The battery of a small quadcopter is strapped up against the underside of its floor. Two identical pads between them should stop it from sliding.
- The floor is flat nylon, in a bay 20.6 mm wide; the battery is 20 mm wide, 45 mm long and weighs 24 g.
- The strap runs over a bar between the two pads. That bar stands 0.6 mm below the floor, and the battery must not rest on it.
- One pad also has to cover a screw recess of 5.4 mm, whose centre is 1.8 mm from the pad's centre.
- At the other pad, a slot for an antenna lead goes through the floor. It is 3 mm wide and runs 8 mm across the bay, from 1 mm beside the bay's centreline towards one wall. Along the bay it lies 1.3 to 4.3 mm from the pad's centre, on the bar's side.
- The pads stay on the floor when the battery is changed, many times a day.
- Each added millimetre makes the craft taller.
- Yearly need: 600.

Rubber gives the grip. Self-adhesive sheet keeps the pad on the floor when the battery comes off, and it only has to be cut to outline.

The thickness follows from the bar: it stands 0.6 mm below the floor, so a 1 mm sheet keeps the battery 0.4 mm clear of it, less what the strap squeezes out of the rubber. Thicker sheet would only add height.

The size follows from the screw. Its recess reaches 1.8 + 2.7 = 4.5 mm from the pad's centre, and a 10 mm square covers that with 0.5 mm to spare. Two such pads fit easily in the 20.6 mm bay. But on the bay's centreline the other pad would span 3 x 4 mm of the antenna slot, so one corner would have almost nothing to stick to and could peel. It is therefore stuck 4.5 mm off the centreline, away from the slot: there it lies wholly on the floor, and clears the slot by 0.5 mm and the bay's wall by 0.8 mm. It still reaches 0.5 mm past the centreline, so the battery's middle rests on rubber at both pads. Only the place differs; both pads are cut alike. The corners have a 2 mm radius, because a sharp corner is where a pad starts to peel when batteries slide past it.

CAD program (CadQuery, mm):

```python
"""Grip pad. The one at the antenna slot is stuck 4.5 mm off the bay's centreline, away from the slot."""

import cadquery as cq

GRIP = 10
GRIP_T = 1

result = (
    cq.Workplane("XY")
    .rect(GRIP, GRIP)
    .extrude(GRIP_T)
    .edges("|Z")
    .fillet(2)
)
```
